This gear takes a small motor's torque into a planetary gearbox. Datum: the shaft's front end, sizes running back from it.

- Shaft: 1.96 mm, knurled, hardened.
- It drives three nylon planets of 18 teeth: module 0.35, 25° pressure angle, profile shift −0.2, on a 5.25 mm orbit. They lie from 0.1 to 1.5 mm. The stage needs 12 teeth here.
- A washer of 6.0 mm bore lies at 1.6 to 1.8 mm, then a 6.15 mm bore. A fixed boss ends at 3.0 mm; the rotor floats 0.15 mm either way.
- At assembly the motor is lowered blind into the planets while its rotor turns slowly.
- Stall torque is 5.8 mN m; speed reaches 8,750 rpm at 60 °C, with a little grease.

Annual quantity: 500,000.

Acetal runs well against nylon planets, and moulding gives finished teeth at once. The stall load is small: 5.8/(3 × 2.1) = 0.92 N on each of three teeth.

The teeth are 2 mm long with a profile shift of +0.2, which thickens their roots and matches the planets' −0.2. Their front 0.3 mm is pointed, so that they turn the planets into mesh during blind assembly. About 1.2 mm of full tooth then engages.

The bore is 1.88 mm, 0.08 mm tight. The wall under the tooth roots is only 0.8 mm, so a plain hub of 5.3 × 0.6 mm behind the teeth adds a thicker ring to hold the press fit. It turns inside the 6.15 mm bore. A recess in the hub's rear face, 4.6 mm wide and 0.15 mm deep, keeps the marks of the mould's gates below the surface. At 2.6 mm overall, the pinion stays at least 0.25 mm from the boss.

The model, in CadQuery:

```python
"""Pinion. Z runs rearward from the pointed end of the teeth; a plain hub bears the press fit."""

from math import acos, asin, cos, degrees, pi, radians, sin, tan
import cadquery as cq

EDGE_BREAK = 0.15
BUSH_BORE = 2
BUSH_PLAY = 0.04
JOURNAL_D = BUSH_BORE - BUSH_PLAY
MODULE, PRESSURE_ANGLE, SHIFT, BACKLASH = 0.35, 25, 0.2, 0.08
SUN_TEETH = 12
SUN_TIP_D = 5
ROOT_R = 0.13
TOOTH_LEAD = 0.3
NOSE_THINNING = 0.35
SUN_NOSE_D = 4.3
GATE_RECESS_D, GATE_RECESS = 4.6, 0.15  # keeps the gates' marks under the pinion's face
PINION_LENGTH, PINION_BORE, PINION_HUB_D, PINION_HUB = 2.6, JOURNAL_D - 0.08, 5.3, 0.6


def polar(radius, angle):
    return radius * cos(radians(angle)), radius * sin(radians(angle))


def gear_section(z, teeth, shift, thinning, inner_d, outer_d):
    """Involute teeth between two diameters, the first on +X; below the base circle the flanks are radial."""
    alpha = radians(PRESSURE_ANGLE)
    base_r = MODULE * teeth / 2 * cos(alpha)
    thickness = MODULE * (pi / 2 + 2 * shift * tan(alpha)) - thinning
    inner, outer = inner_d / 2, outer_d / 2
    flank_r = (2 * base_r + outer) / 3

    def half(radius):
        roll = acos(min(base_r / radius, 1))
        return degrees(thickness / (MODULE * teeth) + tan(alpha) - alpha - tan(roll) + roll)

    # the root fillets touch the flank at foot_r, and the root circle at an angle of turn from the flank
    turn = degrees(asin(ROOT_R / (inner + ROOT_R)))
    foot_r = (inner + ROOT_R) * cos(radians(turn))
    pitch = 360 / teeth

    section = cq.Workplane("XY", origin=(0, 0, z)).moveTo(*polar(base_r, -half(base_r)))
    for k in range(teeth):
        middle = pitch * k
        gap_start = middle + half(base_r)
        gap_end = middle + pitch - half(base_r)
        section = (
            section
            .threePointArc(polar(flank_r, middle - half(flank_r)), polar(outer, middle - half(outer)))
            .threePointArc(polar(outer, middle), polar(outer, middle + half(outer)))
            .threePointArc(polar(flank_r, middle + half(flank_r)), polar(base_r, gap_start))
            .lineTo(*polar(foot_r, gap_start))
            .tangentArcPoint(polar(inner, gap_start + turn), relative=False)
            .threePointArc(polar(inner, middle + pitch / 2), polar(inner, gap_end - turn))
            .tangentArcPoint(polar(foot_r, gap_end), relative=False)
            .lineTo(*polar(base_r, gap_end))
        )
    return section.close()


def sun_section(z, nose=False):
    thinning, tip_d = (NOSE_THINNING, SUN_NOSE_D) if nose else (BACKLASH / 2, SUN_TIP_D)
    return gear_section(z, SUN_TEETH, SHIFT, thinning, MODULE * (SUN_TEETH - 2.5 + 2 * SHIFT), tip_d)


def sun_gear(length):
    """Its teeth are pointed at the upper end, and turn the planets into mesh as they enter."""
    lead = cq.Solid.makeLoft(
        [sun_section(length - TOOTH_LEAD).val(), sun_section(length, nose=True).val()], True
    )
    return sun_section(0).extrude(length - TOOTH_LEAD).union(cq.Workplane(obj=lead))


teeth = PINION_LENGTH - PINION_HUB
hub = cq.Workplane("XY", origin=(0, 0, teeth)).circle(PINION_HUB_D / 2).extrude(PINION_HUB)
recess_z = PINION_LENGTH - GATE_RECESS

pinion = (
    sun_gear(teeth)
    .rotate((0, 0, 0), (1, 0, 0), 180)
    .translate((0, 0, teeth))
    .union(hub)
    .faces(">Z")
    .workplane(origin=(0, 0, PINION_LENGTH))
    .cboreHole(PINION_BORE, GATE_RECESS_D, GATE_RECESS)
    .edges(
        cq.selectors.BoxSelector(
            (-PINION_BORE, -PINION_BORE, recess_z - 0.05),
            (PINION_BORE, PINION_BORE, recess_z + 0.05),
            boundingbox=True,
        )
    )
    .chamfer(EDGE_BREAK)
)

result = pinion
```
